This lever carries the right leg of a walking toy and passes its swing, ±10°, to the arm and to a rocker that couples the legs.

Datum: hip axis at the toy's middle plane; distances outwards.
- Steel shaft on the axis: 5 mm to 12.6, tapering to 4.5 mm at 13.6, ending at 25.
- Pelvis wall: 10.3 mm bore, inner face at 15.7, about 2 thick.
- Thigh socket: 18 to 31, 8.65 mm round with fore-and-aft flats 7.68 apart, slightly tapered; then a plain 8.45 mm bore to 33.2. A 2.3 mm screw comes in along the axis to 28.
- Arm pin: 3.5 mm, 43 above the axis, reaching from 9.3 to 12.5. It moves on a 23 mm radius about a centre 66 above the axis, and resists with 2.2 N.
- Rocker ball: 4.4 mm, 9.2 ahead, at 11. Up to about 60 N, estimated.

A sideways push on the foot gives 2.75 N m at the hip. 100,000 a year.

The 2.75 N m decides the hub. The pelvis wall is too thin to hold it, so the hub reaches over the steel shaft and bears on two lands, 2.9 mm long and 12.5 mm apart, with 220 N on each. Between them the bore is tapered to follow the shaft's step. Play is 0.08 mm.

Acetal runs on steel without bushes, and injection moulding gives plate, hub and forks in one shot. The plate is 2.6 mm thick with a flat back, where the mould parts.

From the plate outwards come an 11.8 mm collar that faces the pelvis wall, a 10 mm journal, and an 8.6 mm key with flats 7.6 mm apart for the thigh. The key's end has a pilot hole for the screw.

Over the swing the arm pin climbs 2.1 mm along the lever, so it runs in a fork open at the top, 3.7 mm wide. The rocker's ball has a 4.6 mm fork with a flared mouth, so the lever can be pushed onto it.

CAD program (CadQuery, mm):

```python
"""Right stride lever."""

import math
import cadquery as cq


def tan(degrees):
    return math.tan(math.radians(degrees))


RIB_DRAFT = 0.6  # on ribs, bosses and bores
LEAD_IN = 0.4  # chamfer at the mouth of a bore
FIT = 0.08  # play of an acetal bore on a steel pin
PILOT_D = 1.9
SHOULDER = cq.Vector(40.5, 0, 205)  # the swing (x) and spread (y) axes cross here
HIP = cq.Vector(0, 0, 139)
CRANK = 23  # shoulder axis to the pin in the stride lever's fork
ROCKER = cq.Vector(0, -9.2, HIP.z)
PELVIS_X = 15.7
HIP_JOURNAL_D = 10
HIP_SHAFT_D = 5
HIP_END_D = 4.5
HIP_LAND = 2.9
LEVER_X = 9.7
LEVER_T = 2.6
CRANK_PIN_D = 3.5
BALL_D = 4.4
HIP_SHAFT_L = 50
KEY_D, KEY_FLATS, KEY_X, HIP_BOSS_D = 8.6, 7.6, (18, 33), 11.8  # the stride lever's hub in the thigh


def rod(x, way, d, length, draft):
    """A tapered round on the x axis, from x along a way (1 or -1); a positive draft widens it."""
    return cq.Solid.makeCone(d / 2, d / 2 + length * tan(draft), length, cq.Vector(x, 0, 0), cq.Vector(way, 0, 0))


def outline(plane, corners):
    """A closed wire on a plane through corners (u, v) or (u, v, radius); the first corner is sharp."""
    points = [cq.Vector(c[0], c[1]) for c in corners]
    path = cq.Workplane(plane).moveTo(points[0].x, points[0].y)
    for before, p, after, corner in zip(points, points[1:], points[2:] + points[:1], corners[1:]):
        if len(corner) > 2:
            r = corner[2]
            a, b = (p - before).normalized(), (after - p).normalized()
            back = r * math.tan(a.getAngle(b) / 2)
            start, end = p - a * back, p + b * back
            middle = p + (b - a).normalized() * (math.hypot(r, back) - r)
            path = path.lineTo(start.x, start.y).threePointArc((middle.x, middle.y), (end.x, end.y))
        else:
            path = path.lineTo(p.x, p.y)
    return path.close()


def make_left_stride_lever():
    """About the hips' axis. The upper fork swings the arm, the front fork takes the rocker, the keyed hub carries the thigh.
    The steel shaft reaches far into the hub, bears on a land at each end of its bore, and takes the moment of a leg that is pulled sideways."""
    pin = SHOULDER.z - CRANK - HIP.z
    top, front, jaw = pin + 4.8, ROCKER.y - 2, BALL_D / 2 + 0.1
    plane = cq.Plane.named("YZ", (LEVER_X, 0, 0))

    # plate with its two forks
    upper = outline(plane, ((-3.4, 0), (3.4, 0), (2.4, pin - 8, 6), (3.8, pin - 3, 3), (3.8, top, 0.8), (-3.8, top, 0.8), (-3.8, pin - 3, 3), (-2.4, pin - 8, 6)))
    fore = outline(plane, ((0, -5.2), (-5, -4.9, 8), (front, -4.2, 0.9), (front, 4.2, 0.9), (-5, 4.9, 8), (0, 5.2)))
    flare = outline(plane, ((front + 1.1, -jaw + 0.1), (front + 1.1, jaw - 0.1), (front - 0.1, jaw + 0.7), (front - 0.1, -jaw - 0.7)))
    upper_slot = cq.Workplane(plane).moveTo(0, pin + 4.7).slot2D(10 + CRANK_PIN_D + 0.2, CRANK_PIN_D + 0.2, 90)
    fore_slot = cq.Workplane(plane).moveTo(ROCKER.y - 4.5, 0).slot2D(10 + 2 * jaw, 2 * jaw)
    lever = (
        cq.Workplane(plane)
        .circle(HIP_BOSS_D / 2 + 0.1)
        .extrude(LEVER_T)
        .union(upper.extrude(LEVER_T))
        .union(fore.extrude(LEVER_T))
        .cut(upper_slot.extrude(LEVER_T))
        .cut(fore_slot.extrude(LEVER_T))
        .cut(flare.extrude(LEVER_T))
    )

    # hub: boss, journal and key with two flats
    key_l = KEY_X[1] - KEY_X[0]
    narrowing = 2 * key_l * tan(RIB_DRAFT)
    key = (
        cq.Workplane("YZ", origin=(KEY_X[0], 0, 0))
        .rect(KEY_FLATS, 2 * KEY_D)
        .workplane(offset=key_l)
        .rect(KEY_FLATS - narrowing, 2 * KEY_D - narrowing)
        .loft(ruled=True)
        .intersect(rod(KEY_X[0], 1, KEY_D, key_l, -RIB_DRAFT))
    )
    lever = (
        lever
        .union(rod(LEVER_X + LEVER_T, 1, HIP_BOSS_D, PELVIS_X - 0.25 - LEVER_X - LEVER_T, -1))
        .union(rod(PELVIS_X - 0.25, 1, HIP_JOURNAL_D, KEY_X[0] - PELVIS_X + 0.25, -RIB_DRAFT))
        .union(key)
        .faces(">X").edges().chamfer(LEAD_IN)
    )

    # bore for the shaft, with its lead-in and a land at each end
    near, far = LEVER_X + HIP_LAND, HIP_SHAFT_L / 2 + 0.2 - HIP_LAND
    near_r, far_r = (HIP_SHAFT_D + FIT) / 2, (HIP_END_D + FIT) / 2
    bore = (
        cq.Workplane("XY")
        .polyline([
            (LEVER_X, 0),
            (LEVER_X, near_r + LEAD_IN),
            (LEVER_X + LEAD_IN, near_r),
            (near, near_r),
            (far, far_r),
            (far + HIP_LAND, far_r),
            (far + HIP_LAND, 0),
        ])
        .close()
        .revolve(360, (0, 0, 0), (1, 0, 0))
    )
    return (
        lever
        .cut(bore)
        .cut(rod(KEY_X[1], -1, PILOT_D, 6.3, -RIB_DRAFT))
        .cut(rod(KEY_X[1], -1, PILOT_D + 0.6, 0.3, -45))
    )


part = make_left_stride_lever()

result = part.mirror("YZ")
```
